A side rail on a robot's roller deck is an open channel full of leads. This part closes its outer side and both ends, and carries an infrared link that talks to conveyors ahead.

x runs forward from the deck's middle, y outward (here to the right) from its centre line, z up from the rail's underside.

- The rail is 86 mm high, with outer lips at y = 258.5. It has M4 threads there at x = 0 and ±325, z = 9 and 75.
- Its lips end at x = ±337, and its inner wall, at y = 210, ends at x = ±370.2. Its flanges narrow toward the ends, from y = 254 at x = 344 to y = 240.7 at x = 370.2.
- A tray flange under the rail reaches z = -2 and should be hidden.
- The link looks forward at y = 226, z = 45, through a 9 mm boss. M4 screws hold it 23 mm above and below.
- Crates run along y = 210; nothing may stand inside it.
- Robots built yearly: 200.

It closes the rail and carries one small device, so thin sheet is enough. In 1.5 mm 5052 aluminium it weighs 0.3 kg; steel would weigh 0.9 kg. It is laser-cut and bent four times, all bends parallel.

The cover wraps the rail in one piece, 744 mm long. Each end has a chamfer of 34 x 18 mm and then a return that closes the channel as far as y = 210, level with the rail's inner wall. The chamfers fit round the narrowed flanges.

It is 90 mm high: flush with the rail's top, and 4 mm below its underside, which hides the tray's flange. Six 4.5 mm holes take the M4 screws.

The front return has a 10 mm hole for the link's boss, with a screw hole above and below. The link is mounted before the cover goes on.

CAD program (CadQuery, mm):

```python
"""Near cover. +x is forward and -y outward; the rail's underside lies at z = 356."""

import cadquery as cq

BOTH = (-1, 1)  # below and above
CLEAR = {3: 3.4, 4: 4.5, 5: 5.5, 6: 6.6, 8: 9}  # clearance holes, ISO 273 medium
THIN = 1.5
RAIL_TOP = 442
RAIL_IN = 210
RAIL_OUT = 260
DECK_HALF = 372
COVER_Z = 352
COVER_FLAT = 338
COVER_END_Y = 242
COVER_SCREWS = [(x, z) for x in (-325, 0, 325) for z in (365, 431)]
LINK_Y, LINK_Z, LINK_HOLES = -226, 401, 46

LINK_SCREWS = [(LINK_Y, LINK_Z + side * LINK_HOLES / 2) for side in BOTH]

half = [(COVER_FLAT, -RAIL_OUT), (DECK_HALF, -COVER_END_Y), (DECK_HALF, -RAIL_IN)]
cover = (
    cq.Workplane("XY", origin=(0, 0, COVER_Z))
    .polyline([(-x, y) for x, y in half[::-1]] + half)
    .close()
    .extrude(RAIL_TOP - COVER_Z)
    .edges("|Z and (not >Y)")
    .fillet(2 * THIN)
    .faces("|Z or >Y")
    .shell(-THIN)
)

screw_holes = (
    cq.Workplane("XZ", origin=(0, -RAIL_OUT, 0))
    .pushPoints(COVER_SCREWS)
    .circle(CLEAR[4] / 2)
    .extrude(-2 * THIN)
)
link_holes = (
    cq.Workplane("YZ", origin=(DECK_HALF, 0, 0))
    .pushPoints(LINK_SCREWS)
    .circle(CLEAR[4] / 2)
    .pushPoints([(LINK_Y, LINK_Z)])  # the docking link looks out here
    .circle(5)
    .extrude(-2 * THIN)
)

result = cover.cut(screw_holes).cut(link_holes)
```
